Please design the fixed housing of a wheel reducer; 400 a year. Datum: the chassis wall's inner face, plus toward the wheel.

- Wall: 5 to 8 thick, 86 hole, eight M6 screws on a 98 circle, driven from the wheel's side.
- Input housing: mates at -9, with an 81 spigot reaching +15, eight M5 on a 92 circle turned 22.5°, and a 3 mm dowel on the 98 circle at 191.5°.
- Ring gear: 80.06 outside, from +28 to +55, pressed in.
- Planet carrier: 64 across, turning, from +27 to +64.
- Two taper bearing cups, 62 × 12, their near faces 9.6 apart about +84.
- Shaft seal 60 × 75 × 8, ending at +114.

A wheel hub turns round it, bored 108 up to +104 and 92 beyond. The floor, 127 below the axle, pushes up 2.45 kN as far as 41 off the +84 plane, and sideways 1.5 kN. It runs warm. Grease is filled with the wheel off.

The wall's hole and the ring gear squeeze this part: 86 outside, 80 inside. I turn it from 42CrMo4 from both ends, and grind the seats of spigot, ring and bearings in one holding so that they run true to each other.

A 110 × 9 flange takes the M6 and M5 threads. Only the first 10 mm past it, at 85.97, fit the wall; the body behind is 85 and passes freely. The bore is 81 up to the ring's seat, so the ring slides in before it presses, then stops on the step to 68.

The wall is thinnest between +10 and +28, at 2 mm. Bending there is (2,453 × 115 + 1,500 × 127) / 10,570 = 45 MPa, which is low for this steel.

A 56 bore leaves the 9.6 shoulder between the cups. The M6 grease port sits at +60, past the ring, where the wall is 8.5 thick and holds a plug. Nickel plating keeps rust off.

The part in build123d (millimetres):

```python
"""Reducer housing. Stations below count from the brief's +84 plane, so the wall's inner face is at -84; the solid's own zero is the flange's face at the brief's -9. Z points to the wheel, and the grease port looks along +Y."""

import math
from build123d import *

EDGE = 0.5  # lead-in on bores, spigots and shaft ends
SLIP = 0.03  # clearance of a spigot or a running fit, taken off the shaft
TIGHT = 0.03
REAM_STOCK, REAM_RUN = 0.2, 0.6  # a reamed hole is drilled this much smaller and deeper
RING_2_D = 80
CARRIER_2_AT = -30
CARRIER_2_D = 64
FLANGE_D, FLANGE_AT, FLANGE_TO = 110, -93, -84
PILOT_D, PILOT_L, BODY_D, BODY_TO = 86, 10, 85, 30  # only the pilot fits the chassis wall; the body passes it freely
SPIGOT_D = 81
MOUNT_SCREWS, MOUNT_PCD, MOUNT_ANGLE = 8, 98, 0
RING_2_AT = -56
OUTPUT_BEARING = (40, 62, 15)
BEARING_SHOULDER = 9.6
BEARING_GAP = 10
BEARING_TO = BEARING_GAP / 2 + OUTPUT_BEARING[2]
OUTPUT_SEAL = (60, 75, 8)
GREASE_PORT_AT = -24
GREASE_PLUG = (6, 6)
NECK_SCREWS, NECK_PCD, NECK_ANGLE = 8, 92, 22.5
NECK_DOWEL_D = 3
NECK_DOWEL_ANGLE = 191.5
NECK_DOWEL_SEAT = 5.2


class Turned:
    """A stepped round body. It starts at a station, which is the piece's origin; each step is (diameter, station where it ends), and a third number is its edge break."""

    def __init__(self, start, outside, inside=()):
        self.start = start
        self.length = self.z(outside[-1][1])
        self.outside = self.steps(outside)
        self.inside = self.steps(inside or [(0, outside[-1][1])])

    def z(self, station):
        return round(station - self.start, 4)

    def steps(self, rows):
        ends = [self.z(row[1]) for row in rows]
        return [(row[0], z0, z1, row[2] if len(row) > 2 else EDGE) for row, z0, z1 in zip(rows, [0] + ends, ends)]

    @staticmethod
    def contour(steps, side):
        """Corners (radius, z) of the outside (side 1) or the bore (side -1), with every standing edge chamfered."""
        points = []
        for k, (d, z0, z1, edge) in enumerate(steps):
            corners = []
            for other, z, way in ((steps[k - 1] if k else None, z0, 1), (steps[k + 1] if k + 1 < len(steps) else None, z1, -1)):
                rise = 2 * edge if other is None else side * (d - other[0]) / 2
                c = min(edge, edge if other is None else other[3], rise if rise < 0.6 else rise / 2) if rise > 0.1 else 0
                corners.append([(d / 2 - side * c, z), (d / 2, z + way * c)][::way] if d and c > 0 else [(d / 2, z)])
            points += corners[0] + corners[1]
        return [p for p, before in zip(points, [None] + points) if before is None or math.dist(p, before) > 1e-6]

    def section(self):
        with BuildSketch(Plane.XZ) as sketch:
            with BuildLine():
                Polyline(*self.contour(self.outside, 1), *self.contour(self.inside, -1)[::-1], close=True)
            make_face()
        return sketch.sketch

    def face(self, station, way=1):
        """The plane at a station, looking toward the wheel (1) or the motor (-1)."""
        return Plane((0, 0, self.z(station)), x_dir=(1, 0, 0), z_dir=(0, 0, way))

    @property
    def place(self):
        return Pos(0, 0, self.start)


def polar(radius, angle):
    return (radius * math.cos(math.radians(angle)), radius * math.sin(math.radians(angle)))


def circle(pcd, count, angle=0):
    return [polar(pcd / 2, angle + 360 * k / count) for k in range(count)]


def blind_hole(d, depth, core=None, core_depth=None):
    """Solid of a drilled hole that runs down from its origin and ends in the drill's point; a thread has a narrower core below it."""
    core, core_depth = core or d, core_depth or depth
    step = [(core / 2, -depth), (core / 2, -core_depth)] if core != d else []
    with BuildSketch(Plane.XZ) as sketch:
        with BuildLine():
            Polyline((0, 0), (d / 2, 0), (d / 2, -depth), *step, (0, -core_depth - core / 2 * math.tan(math.radians(20))), close=True)
        make_face()
    with BuildPart() as hole:
        revolve(sketch.sketch, Axis.Z)
    return hole.part


def reamed_hole(d, depth):
    return blind_hole(d, depth, d - REAM_STOCK, depth + REAM_RUN)


def on(z, points, way=1):
    """Places on a face at height z that looks along +Z (1) or -Z (-1)."""
    return [Pos(x, y, z) * Rot(0 if way > 0 else 180, 0, 0) for x, y in points]


RING_2_TO, SEAL_AT = CARRIER_2_AT + 1, BODY_TO - OUTPUT_SEAL[2]
HOUSING = Turned(FLANGE_AT, [(FLANGE_D, FLANGE_TO), (PILOT_D - SLIP, FLANGE_TO + PILOT_L), (BODY_D, BODY_TO)],
                 [(SPIGOT_D, RING_2_AT, 0.8), (RING_2_D, RING_2_TO), (CARRIER_2_D + 4, 1 - BEARING_TO), (OUTPUT_BEARING[1] - TIGHT, -BEARING_SHOULDER / 2),
                  (56, BEARING_SHOULDER / 2), (OUTPUT_BEARING[1] - TIGHT, SEAL_AT), (OUTPUT_SEAL[1], BODY_TO, 0.8)])
MOUNT_HOLES, NECK_HOLES = circle(MOUNT_PCD, MOUNT_SCREWS, MOUNT_ANGLE), circle(NECK_PCD, NECK_SCREWS, NECK_ANGLE)
NECK_DOWEL = polar(MOUNT_PCD / 2, NECK_DOWEL_ANGLE)

with BuildPart() as housing:
    revolve(HOUSING.section(), Axis.Z)
    with BuildSketch():
        for points, d in ((MOUNT_HOLES, 6), (NECK_HOLES, 5)):
            with Locations(*points):
                Circle(d / 2)
    extrude(amount=FLANGE_TO - FLANGE_AT, mode=Mode.SUBTRACT)
    with Locations(*on(0, [NECK_DOWEL], -1)):
        add(reamed_hole(NECK_DOWEL_D, NECK_DOWEL_SEAT), mode=Mode.SUBTRACT)
    with BuildSketch(Plane.XZ):
        with Locations((0, HOUSING.z(GREASE_PORT_AT))):
            Circle(GREASE_PLUG[0] / 2)
    extrude(amount=-BODY_D / 2, mode=Mode.SUBTRACT)

result = housing.part
```
